- Job: takes the belt drive from a small toy motor and passes it to the first spur wheel.
- Datum: the belt's middle plane.
- Belt: rubber, 1.2 mm square, from a pulley of 5 mm pitch diameter 25 mm away. Reduction 3:1.
- Driven wheel: nylon, 30 teeth, module 0.5, profile shift −0.4, 10 mm from this axis. Its teeth lie 3.2 to 6.2 mm from the datum. Its axle, a knurled pin like this part's, also crosses the datum, and the pulley's rim must clear it.
- Axle: 2 mm steel pin with a knurl 2.2 mm over its crests. It turns with this part.
- A fixed bearing boss stands 2.9 mm from the datum on the other side.
- Next reduction: 3:1.
- Duty: 2,500 rpm, 2.4 mN m; up to 5 mN m when a clutch downstream slips.
- Must run quietly, in a closed, greased housing.
- 50,000 a year.

Pulley and pinion are one acetal moulding, so no joint between them has to carry torque. Acetal also runs well against the nylon wheel.

The 3:1 belt stage needs a pitch diameter of 15 mm. The groove is 1.4 mm wide at its floor and 2 mm at the rim, which guides the 1.2 mm belt in. Two slides form it.

The next 3:1 asks for ten teeth. A shift of +0.4 nearly removes undercut and leaves a 4 mm root, so there is 1 mm of wall round the 2 mm bore. At 5 mN m the tooth load is 5/2.5 = 2 N, only a few MPa. The pinion runs to 6.6 mm from the belt's plane and covers the wheel's full width.

A ring-shaped recess 2.1 mm deep in the back leaves a 1.7 mm web and about 1.3 mm under the groove, so the thick pulley shrinks evenly. The knurl cuts into the plain bore and needs no key.

CAD program (CadQuery, mm):

```python
"""Pulley gear. Its axle lies along Z, with the pinion toward +Z. The belt's middle plane is at z = -13.7; names ending in _X are places along Z."""

import math
import cadquery as cq

BELT = 1.2
BELT_X = -13.7
LARGE_PITCH = 15
PULLEY_WIDE = 3.8
FINE = 0.5
SHIFT = 0.4
PINION_TOOTH, DEDENDUM = (1, 0.02), 1.4  # addendum and thinning, in modules
PINION = 10
PIN_D = 2
FIRST_X = (BELT_X - PULLEY_WIDE / 2, BELT_X + PULLEY_WIDE / 2, -7.1)  # back and face of the pulley, end of the pinion
PULLEY_CORING = (2.2, 5.6, 2.1)


def turned(*corners):
    """An outline (r, z) revolved about Z."""
    return cq.Workplane("XZ").polyline(corners).close().revolve(360, (0, 0, 0), (0, 1, 0))


def teeth(plane, module, count, shift):
    """A spur gear's outline: 20 degree involute, with a tooth on X."""
    pitch, pressure = module * count / 2, math.radians(20)
    addendum, thinning = PINION_TOOTH
    base, root, tip = pitch * math.cos(pressure), pitch + module * (shift - DEDENDUM), pitch + module * (shift + addendum)

    def involute(angle):
        return math.tan(angle) - angle

    def at(r, flank, tooth):
        half = (math.pi / 2 + 2 * shift * math.tan(pressure) - thinning) / count + involute(pressure) - involute(math.acos(min(base / r, 1)))
        angle = 2 * math.pi * tooth / count + flank * half
        return r * math.cos(angle), r * math.sin(angle)

    middle = 0.6 * base + 0.4 * tip
    outline = plane.moveTo(*at(root, -1, 0))
    for k in range(count):
        if k > 0:
            outline = outline.lineTo(*at(root, -1, k))
        outline = (
            outline.lineTo(*at(base, -1, k))
            .threePointArc(at(middle, -1, k), at(tip, -1, k))
            .lineTo(*at(tip, 1, k))
            .threePointArc(at(middle, 1, k), at(base, 1, k))
            .lineTo(*at(root, 1, k))
        )
    return outline.close()


def sheave(pitch):
    """A pulley for the square belt."""
    groove, rim, side = (pitch - BELT) / 2, pitch / 2 + 1, PULLEY_WIDE / 2
    flank = ((0, side), (rim, side), (rim, 1), (groove, BELT / 2 + 0.1))
    return turned(*((r, BELT_X - z) for r, z in flank), *((r, BELT_X + z) for r, z in reversed(flank)))


def coring(face, inner, outer, depth):
    """A ring-shaped recess in a wheel's face."""
    return turned((inner, face), (outer, face), (outer - 0.2, face + depth), (inner + 0.2, face + depth))


back, face, end = FIRST_X
pinion = teeth(cq.Workplane("XY", origin=(0, 0, face)), FINE, PINION, SHIFT).extrude(end - face)

result = (
    sheave(LARGE_PITCH)
    .cut(coring(back, *PULLEY_CORING))
    .union(pinion)
    .faces(">Z")
    .workplane(origin=(0, 0, end))
    .hole(PIN_D)
    .edges(cq.selectors.NearestToPointSelector((0, 0, end)))
    .chamfer(0.2)
)
```
